The underside of a robot forearm has belt openings and a spinning nut. This piece guards them from fingers and dirt.

- Datum: nut axis, on the forearm's underside. M3 threads 47.5 mm ahead, and 78 mm behind at ±31 mm.
- Belt openings, up to 60 mm wide, lie 44 to 133 mm behind the axis. From 135 mm on, the elbow's end stop stands in the space below the underside. A fixed boss, Ø64, stands 3 mm down.
- Spinning inside: a sleeve of Ø42 down to 54 mm, then Ø37 to 61 mm. If it works loose, the cover must catch it.
- A collar on the shaft rises to 71 mm below the underside in work. Past its range it stops on the sleeve's end, at 61 mm.
- The inner arm passes 5 mm below the underside. When the elbow is folded onto its stop, that arm's side comes within 27.9 mm of the axis, at 116° either side of forward. It is widest from 31.5 to 43.5 mm down; above that it leans back by 3.5 mm to its top edge, which is rounded to 8 mm.
- Visible; no load but a knock. 60 a year.

A flat plate with a hollow cone, at 60 a year, doesn't repay a mould. It is sintered in PA12, smoothed and painted, with walls of about 2 to 3 mm.

The 2.5 mm plate runs back under the belt openings and fits in the 5 mm above the inner arm. Its screws need button heads, which bring it to 4.2 mm; cap heads would make 5.5 mm and strike the arm. A shallow raised panel lies under the belt.

The cone starts at Ø78 to clear the boss and narrows to Ø50 at its end, 58 mm down. Its mouth is Ø40. The sleeve's Ø37 neck turns in it with 1.5 mm all round, too little for a finger, while the Ø42 shoulder can't drop through.

At the height of the inner arm's widest part the round cone would be up to 33 mm in radius, and would strike before the elbow reached its stop. Two flats, at 116° to each side, bring it in to 27 mm and leave 0.9 mm.

The model, in build123d:

```python
"""Nose cover. The origin is the elbow's axis on the forearm's underside; x points forward, z up, and the nut's axis is at x = 200."""

from typing import NamedTuple
from build123d import *

PITCH = {3: 0.5, 4: 0.7, 5: 0.8, 6: 1.0, 8: 1.25, 10: 1.5, 12: 1.75, 20: 2.5}
CLEAR = {3: 3.4, 4: 4.5, 5: 5.5, 6: 6.6, 8: 9.0}
COUNTERBORE = {3: 6.5, 4: 8.0, 5: 10.0, 6: 11.0, 8: 15.0}
REAM_STOCK, REAM_ROOM = 0.2, 1.8  # the drill is so much smaller than the reamer, and goes so much deeper
CENTRE = [(0, 0)]


class Holes(NamedTuple):
    """Like holes in one face, whose z points out of the metal. kind: drill, ream, ream blind, tap (blind) or tap through."""

    face: Plane
    at: list
    d: float
    depth: float
    kind: str = "drill"
    bore: tuple = (0, 0)  # counterbore: diameter, depth
    sink: float = 0  # diameter of a 90 degree countersink
    fine: float = 0  # pitch of a fine thread

    @property
    def pitch(self):
        return self.fine or PITCH[self.d]

    def seats(self, frame=Location(), lift=0):
        """Where the screws of these holes bear."""
        return [frame * self.face.location * Pos(x, y, lift - self.bore[1]) for x, y in self.at]

    def threads(self):
        ends = [[list(self.face.from_local_coords((x, y, z))) for z in (0, -self.depth)] for x, y in self.at]
        return [{"male": False, "d": self.d, "pitch": self.pitch, "from": a, "to": b} for a, b in ends]


def top(z):
    return Plane.XY.offset(z)


def under(z):
    return Plane((0, 0, z), (1, 0, 0), (0, 0, -1))


def clearance(face, at, m, depth, sunk=0):
    return Holes(face, at, CLEAR[m], depth, bore=(COUNTERBORE[m], sunk) if sunk else (0, 0))


def pairs(*points):
    """Each point and its mirror image across y = 0."""
    return [(x, side * y) for x, y in points for side in (1, -1)]


def mirrored(half):
    """A closed outline from its half at y > 0."""
    return [*half, *[(x, -y) for x, y in reversed(half) if y]]


OUTER_ARM = 200
NOSE_MOUTH = 40
NOSE_T, NOSE_TAIL, NOSE_HALF, NOSE_TIP = 2.5, 66, 35, OUTER_ARM + 52
NOSE = [(39, 0), (38, -14), (34, -31), (28, -36), (26, -37), (26, -57), (25, -58)]
NOSE_INSIDE = [(36.5, 0), (35.7, -14), (32, -30), (23.7, -35.5), (23.7, -55), (23, -56), (NOSE_MOUTH / 2, -56), (NOSE_MOUTH / 2, -58)]
NOSE_FLAT_AT, NOSE_FLAT, NOSE_FLAT_INSIDE = 116, [(38.5, 0), (30, -8.5), (27, -31), (27, -40)], [(35.8, 0), (28, -7.8), (25, -31), (25, -40)]
NOSE_SCREWS = clearance(under(-NOSE_T), [(OUTER_ARM + 47.5, 0), *pairs((122, 31))], 3, NOSE_T)
BELT_WINDOW = (136, 40, 24)


def sketch(points, plane=Plane.XY, radius=0):
    with BuildSketch(plane) as drawn:
        Polygon(*points, align=None)
        if radius:
            fillet(drawn.vertices(), radius)
    return drawn.sketch


def rectangle(size, plane=Plane.XY, radius=0, at=CENTRE):
    with BuildSketch(plane) as drawn:
        with Locations(*at):
            RectangleRounded(*size, radius) if radius else Rectangle(*size)
    return drawn.sketch


def turned(profile, mode=Mode.ADD):
    """Revolves an outline of (radius, z) about z."""
    revolve(sketch(profile, Plane.XZ), Axis.Z, mode=mode)


def cutter(profile):
    return Solid.revolve(Face(Wire.make_polygon([(r, 0, z) for r, z in profile])), 360, Axis.Z)


def drill(*tables):
    """Cuts sets of holes. A blind thread has three pitches of core hole under it, a blind reamed hole a short one."""
    tools = []
    for holes in tables:
        r, (bore, sunk) = holes.d / 2, holes.bore
        mouth = [(bore / 2, 0), (bore / 2, -sunk), (r, -sunk)] if bore else [(holes.sink / 2, 0), (r, r - holes.sink / 2)] if holes.sink else [(r, 0)]
        foot = [(r, -holes.depth), (0, -holes.depth)]
        if holes.kind in ("tap", "ream blind"):
            less, beyond = (holes.pitch, 3 * holes.pitch) if holes.kind == "tap" else (REAM_STOCK, REAM_ROOM)
            core, floor = r - less / 2, -holes.depth - beyond
            foot[1:] = [(core, -holes.depth), (core, floor), (0, floor - 0.6 * core)]
        tool = cutter([(0, 0), *mouth, *foot])
        tools += [tool.moved(holes.face.location * Pos(x, y)) for x, y in holes.at]
    add(tools, mode=Mode.SUBTRACT)


def nose_form(profile, flat):
    """A cone about the nut's axis, with its two flats."""
    with BuildPart() as form:
        turned([(0, 0), *profile, (0, profile[-1][1])])
        for side in (1, -1):
            extrude(sketch([*flat, (50, flat[-1][1]), (50, 0)], Plane.XZ.rotated((0, 0, side * NOSE_FLAT_AT))), 50, both=True, mode=Mode.SUBTRACT)
    return form.part.moved(Pos(OUTER_ARM, 0))


with BuildPart() as cover:
    extrude(sketch(mirrored([(NOSE_TIP, 5), (OUTER_ARM + 12, NOSE_HALF), (NOSE_TAIL + 6, NOSE_HALF), (NOSE_TAIL, NOSE_HALF - 6)]), top(-NOSE_T)), NOSE_T)
    add(nose_form(NOSE, NOSE_FLAT))
    add(nose_form(NOSE_INSIDE, NOSE_FLAT_INSIDE), mode=Mode.SUBTRACT)
    extrude(rectangle((BELT_WINDOW[1] + 4, BELT_WINDOW[2] + 10), under(-NOSE_T), 6, [(BELT_WINDOW[0] - 4, 0)]), 1.2, taper=40)
    drill(NOSE_SCREWS)

result = cover.part
```
